This part closes the rear of a pump's bearing housing and joins the hydraulic motor to it. Lengths count from the housing's rear face, positive towards the motor.

- Housing: 140 mm register, and four M10 threads on an 80 mm radius at 45° to the vertical.
- Rear shaft bearing: 45 × 75 × 16 mm, from −13.5 to +2.5 mm, with up to 5.3 kN radially. The load turns with the shaft.
- Motor: face at +12 mm, pilot 82.55 × 6 mm, two M12 bolts 106.4 mm apart on the vertical, 16 mm flange.
- The motor's shaft floats in the pump's by only 0.15 mm each way.
- Torque up to 300 N m.
- Oil that leaks from the motor's shaft seal must show outside.

Build 300 a year.

With 0.15 mm of float in the spline, bearing and motor must share one centre, so one piece holds both. It is S235, plasma cut from thick plate, then turned and painted.

The 140 mm spigot and the bearing's seat are cut in one chucking, and the motor's register is set true to them. The seat is a tight N7, as the load turns with the shaft, and lies in a 90 mm boss with 7.5 mm of wall. A 67 mm bore leaves the shoulder that stops the outer ring.

The motor's register is 82.6 mm wide and 7 mm deep, so the pilot doesn't bottom. Its two M12 threads run right through plate and spigot, 15 mm in all. Four ears reach out to the housing's screws, and the rest of the disc stays at 77 mm radius. A 5 mm hole, drilled in from the lower edge, opens into the register and lets leaked oil out.

The part in CadQuery (millimetres):

```python
"""Motor plate. It carries both the rear bearing and the motor, so that the two shafts meet on one centre.

Z counts from the housing's rear face towards the motor; Y points down.
"""

from math import cos, hypot, radians, sin
import cadquery as cq

CLEARANCE = {8: 9, 10: 11, 12: 14}
LANTERN_END = 200
REGISTER_D = 140
SHOULDER_D = 67
FRONT_BEARING, REAR_BEARING, BEARING_Z = (55, 100, 21), (45, 75, 16), (94, 186.5)  # bore, outside, width
BEARING_END = (BEARING_Z[0] + FRONT_BEARING[2], BEARING_Z[1] + REAR_BEARING[2])
HOUSING_D = (FRONT_BEARING[1] - 0.025, REAR_BEARING[1] - 0.025)
PLATE_R, PLATE_T, PLATE_SCREW_R, PLATE_EAR_R = 77, 12, 80, 13
PLATE_SPIGOT, REGISTER_PLAY, PLATE_BOSS_D, PLATE_BOSS_L = 3, 0.04, 90, 15
PILOT_BORE = 82.6
PILOT_DEPTH = 7
WEEP_D, WEEP_ANGLE, WEEP_DEPTH = 5, -70, 37  # lets out oil that passes the motor's own seal
MOTOR_BOLT_PITCH = 106.4


def polar(r, angle):
    """A place on the plate's face; the angle rises from +X towards -Y, which is up."""
    return r * cos(radians(angle)), -r * sin(radians(angle))


WEEP = cq.Plane(origin=(*polar(PLATE_R, WEEP_ANGLE), PLATE_T / 2), xDir=(0, 0, 1), normal=(*polar(1, WEEP_ANGLE), 0))
PLATE_HOLES = [polar(PLATE_SCREW_R, a) for a in range(45, 360, 90)]
MOTOR_HOLES = [(0, -MOTOR_BOLT_PITCH / 2), (0, MOTOR_BOLT_PITCH / 2)]


def turned(*corners):
    """A solid about Z from the corners (r, z) of its section."""
    return cq.Workplane("XZ").polyline(corners).close().revolve(360, (0, 0, 0), (0, 1, 0))


def plate_bore():
    """The corners (r, z) from the plate's boss to its motor side: the rear bearing's seat, its shoulder, the motor's register."""
    seat, shoulder, pilot = HOUSING_D[1] / 2, SHOULDER_D / 2, PILOT_BORE / 2
    stop, floor = BEARING_END[1] - LANTERN_END, PLATE_T - PILOT_DEPTH
    return [(seat + 0.5, -PLATE_BOSS_L), (seat, 1 - PLATE_BOSS_L), (seat, stop), (shoulder, stop),
            (shoulder, floor), (pilot, floor), (pilot, PLATE_T - 1), (pilot + 1, PLATE_T)]


weep = turned((0, 0), (0, -WEEP_DEPTH - 0.3 * WEEP_D), (WEEP_D / 2, -WEEP_DEPTH), (WEEP_D / 2, 0))

ears = cq.Workplane("XY").pushPoints(PLATE_HOLES).circle(PLATE_EAR_R).extrude(PLATE_T)
plate = (
    cq.Workplane("XY")
    .circle(PLATE_R)
    .extrude(PLATE_T)
    .union(ears)
    .edges("|Z")
    .filter(lambda e: abs(hypot(e.Center().x, e.Center().y) - PLATE_R) < 0.01 and abs(e.Center().y) > 1)
    .fillet(10)
)
for d, length in ((REGISTER_D - REGISTER_PLAY, PLATE_SPIGOT), (PLATE_BOSS_D, PLATE_BOSS_L)):
    plate = plate.union(cq.Workplane("XY").circle(d / 2).extrude(-length).faces("<Z").edges().chamfer(0.5))

plate = plate.cut(turned((0, -PLATE_BOSS_L), *plate_bore(), (0, PLATE_T)))
plate = plate.faces(">Z").workplane(origin=(0, 0, 0)).pushPoints(PLATE_HOLES).hole(CLEARANCE[10])
plate = plate.faces(">Z").workplane(origin=(0, 0, 0)).pushPoints(MOTOR_HOLES).hole(12)
plate = plate.cut(cq.Workplane(obj=weep.val().moved(cq.Location(WEEP))))

result = plate
```
